The batteries and power electronics of an unmanned aircraft need a floor. The datum is the face of the tank bulkhead on the centreline; distances run forward from it.

The bay is 277 mm long and 110 mm wide to each side. Supports of equal height run lengthwise 79 mm each side of the middle, with a gap from 67 to 143 mm for cables, and crosswise at 174 and 260 mm. A ledge on the bulkhead supports the rear edge.

The floor carries:
- two packs side by side, each 48 × 152 mm and 1.45 kg, centred at 90 mm, held by two 20 mm straps at 51 and 129 mm
- a 0.3 kg battery, 43 × 74 mm, centred 74.5 mm to starboard at 129 mm, with its own 20 mm strap
- a power board with M3 pillars at ±69 mm, at 187 and 251 mm, and solder pins below
- a radio and a regulator, each up to 38 × 62 mm, 71 mm out on either side

Flight loads reach 3.8 g. Forty a year.

The batteries weigh 3.2 kg, so 3.8 g puts 119 N on the floor. I use 4 mm birch plywood, laser-cut and varnished. Spanning 158 mm between the lengthwise supports, it sees about 3.3 N m. The section through the window under the packs is 108 mm wide, which gives some 11 MPa. That is well within birch plywood's strength and leaves a reserve where the sheet bridges the gaps in the supports.

The sheet is 180 × 271 mm, wide enough to overlap both lengthwise supports and carry the radio and regulator above them.

Four slots, 4 × 22 mm, stand 49 mm from the middle, so the straps run straight down the packs' sides. At the small battery the slot is widened to pass its strap as well. That strap's other side goes round the shelf's edge.

The pillars get 3.4 mm holes. A 100 × 44 mm window under the power board saves weight and leaves air below the pins. A 56 × 44 mm window under the packs saves weight too.

CAD program (build123d, mm):

```python
"""Battery shelf.

x runs to port and y aft; the face of the tank bulkhead is at y = -58, and the sheet's underside at z = 0.
"""

from build123d import *

CUT = Mode.SUBTRACT
SIDES = {1: "Port", -1: "Starboard"}


def grid(dx, dy, y=0):
    """The four corners of a rectangle on the centreline."""
    return [(i * dx / 2, y + j * dy / 2) for j in (-1, 1) for i in (1, -1)]


BOND = 0.1  # glue line
THIN_PLY = 4
CLEAR = {3: 3.4, 4: 4.5, 5: 5.5, 6: 6.6}  # clearance holes
JOINT_Y = -335
FLOOR_Z = 270
FLOOR_HALF = 86
BULKHEAD_Y = -56
BULKHEAD_T = 2
POWER_HOLES = grid(138, 64)
POWER_PLACE = Pos(0, -277, FLOOR_Z + THIN_PLY + 6)
BATTERY = (48, 152, 92)
BATTERY_STRAPS = (-187, -109)
RESERVE_SIZE, RESERVE_AT = (43, 74, 43), (-74.5, BATTERY_STRAPS[0])  # four 21700 cells


def pierce(d, spots):
    """Round holes in a sketch."""
    with Locations(*spots):
        Circle(d / 2, mode=CUT)


def window(width, height, radius, spots):
    """Rounded windows in a sketch."""
    with Locations(*spots):
        RectangleRounded(width, height, radius, mode=CUT)


front, back = JOINT_Y + 6, BULKHEAD_Y - BULKHEAD_T - BOND
with BuildPart() as shelf:
    with BuildSketch():
        with Locations((0, (front + back) / 2)):
            RectangleRounded(2 * FLOOR_HALF + 8, back - front, 6)
        pierce(CLEAR[3], [(x, POWER_PLACE.position.Y + y) for x, y in POWER_HOLES])
        window(100, 44, 10, [(0, POWER_PLACE.position.Y)])
        window(56, 44, 10, [(0, sum(BATTERY_STRAPS) / 2)])
        window(4, 22, 1, [(side * (BATTERY[0] + 1), y) for side in SIDES for y in BATTERY_STRAPS])
        window(7, 22, 1, [(RESERVE_AT[0] + RESERVE_SIZE[0] / 2 + 2.5, RESERVE_AT[1])])
    extrude(amount=THIN_PLY)

result = shelf.part
```
